An H0 passenger van has an open platform at each end. This part closes the platform's outer side and shows the buffer beam below it.

Heights are from the wheel flanges' lowest point, widths from the van's centreline.

- It lies flat against two frame flanges, which run from 3.6 to 12.3 off centre and from height 12.2 up to the floor.
- Two buffers hold it, with 1.4 mm tails at 9.6 off centre, height 14.4. Their shoulders are 2.4 mm across.
- The floor is 0.5 thick, with its top at 17.1. The handrail should stand 10 to 13 mm above it, with a way through in the middle.
- A coupler part hinged at height 8.1 swings up beneath. The beam's lower edge, at 12.2, must stop it before it tips over.
- Overall width is limited to 38 mm.
- It gets handled whenever the van is picked up, indoors.
- Quantity: 200,000 a year, two per van.

Everything asked for lies in one plane, so this can be a flat stamping with no bends. I use 0.7 mm S355 strip, since thin handrails get knocked and should spring back. It is tumbled and painted.

The handrail bars are 0.75 mm wide, just over the strip's thickness, which is about as fine as they can be punched. The rail is 33.8 mm wide and narrows to 27.4 mm at its top, 11.3 mm above the floor. Two solid panels leave an 8 mm gateway between them and tie the top bar to the beam. Each panel has one upright rib, 0.3 mm high with 45° walls, to stiffen it without tearing the strip.

The beam is 26.8 mm wide and reaches down to 12.2 mm, where its edge stops the coupler. Holes of 1.5 mm pass the 1.4 mm tails, and the 2.4 mm shoulders cover them.

CAD program (FreeCAD, mm):

```python
"""Railing. Buffer beam, ribbed panels and handrails in one plate; its outer face is at y = RAIL_T."""

import FreeCAD as App
import Part
from FreeCAD import Vector

FRAME_T = 0.5
FRAME_W = 26.8
FLOOR_Z = 17.1
BEAM_Z = 12.2
UNDER_Z = FLOOR_Z - FRAME_T
RAIL_Z, RAIL_KNEE_Z, RAIL_W, RAIL_TOP_W, RAIL_BAR, RAIL_R = 28.4, 20, 33.8, 27.4, 0.75, 1.3
GATE_W, PANEL_X = 8, 10.5
RIB_X, RIB_Z, RIB = 7.5, 22.8, (0.8, 5.8, 0.35, 0.3)  # width, length and corner of the flat top; height
BUFFER_X = 9.6
BUFFER_Z = 14.4
RAIL_T = 0.7
RIVET_HOLE = 1.5


def edges_along_y(shape, x_max=RAIL_W, z_max=2 * RAIL_Z):
    """The edges parallel to Y that lie within x_max of the middle and below z_max."""
    return [
        e
        for e in shape.Edges
        if abs(e.tangentAt(e.FirstParameter).y) > 0.99
        and abs(e.Vertexes[0].X) < x_max
        and e.Vertexes[0].Z < z_max
    ]


def pads(y, w, l, r, h):
    """One face of the embosses, rising from y: flat tops w x l, with walls at 45 degrees."""
    forms = []
    for side in (-1, 1):
        # a straight root reaches h below y
        corner = Vector(side * RIB_X - w / 2 - h, y - h, RIB_Z - l / 2 - h)
        form = Part.makeBox(w + 2 * h, 2 * h, l + 2 * h, corner)
        form = form.makeFillet(r + h, edges_along_y(form))
        forms.append(form.makeChamfer(h, [e for e in form.Edges if e.BoundBox.YMin > y]))
    return forms


thickness = Vector(0, RAIL_T, 0)
sill = UNDER_Z + RAIL_BAR
half = [(RAIL_W / 2, UNDER_Z), (RAIL_W / 2, RAIL_KNEE_Z), (RAIL_TOP_W / 2, RAIL_Z)]
points = half + [(-x, z) for x, z in reversed(half)]
outline = Part.Face(Part.makePolygon([Vector(x, 0, z) for x, z in points + points[:1]]))

handrail = outline.extrude(thickness)
handrail = handrail.makeFillet(RAIL_R, edges_along_y(handrail))

panel_w = PANEL_X - GATE_W / 2
panels = [
    Part.makeBox(panel_w, RAIL_T, RAIL_Z, Vector(x, 0, RAIL_KNEE_Z - RAIL_Z / 2))
    for x in (-PANEL_X, GATE_W / 2)
]
openings = outline.makeOffset2D(-RAIL_BAR).extrude(thickness)
openings = openings.makeFillet(RAIL_R - RAIL_BAR, edges_along_y(openings))
openings = openings.cut(panels)
openings = openings.makeFillet(0.4, edges_along_y(openings, PANEL_X + 0.1))

beam = Part.makeBox(FRAME_W, RAIL_T, UNDER_Z - BEAM_Z, Vector(-FRAME_W / 2, 0, BEAM_Z))
rivet_holes = [
    Part.makeCylinder(RIVET_HOLE / 2, RAIL_T, Vector(x, 0, BUFFER_Z), Vector(0, 1, 0))
    for x in (-BUFFER_X, BUFFER_X)
]
plate = handrail.fuse(beam).removeSplitter()
plate = plate.makeFillet(0.3, edges_along_y(plate, FRAME_W / 2 + 0.1, sill))
plate = plate.cut(openings).cut(rivet_holes)

result = plate.fuse(pads(RAIL_T, *RIB)).cut(pads(0, *RIB)).removeSplitter()
Part.show(result)
```
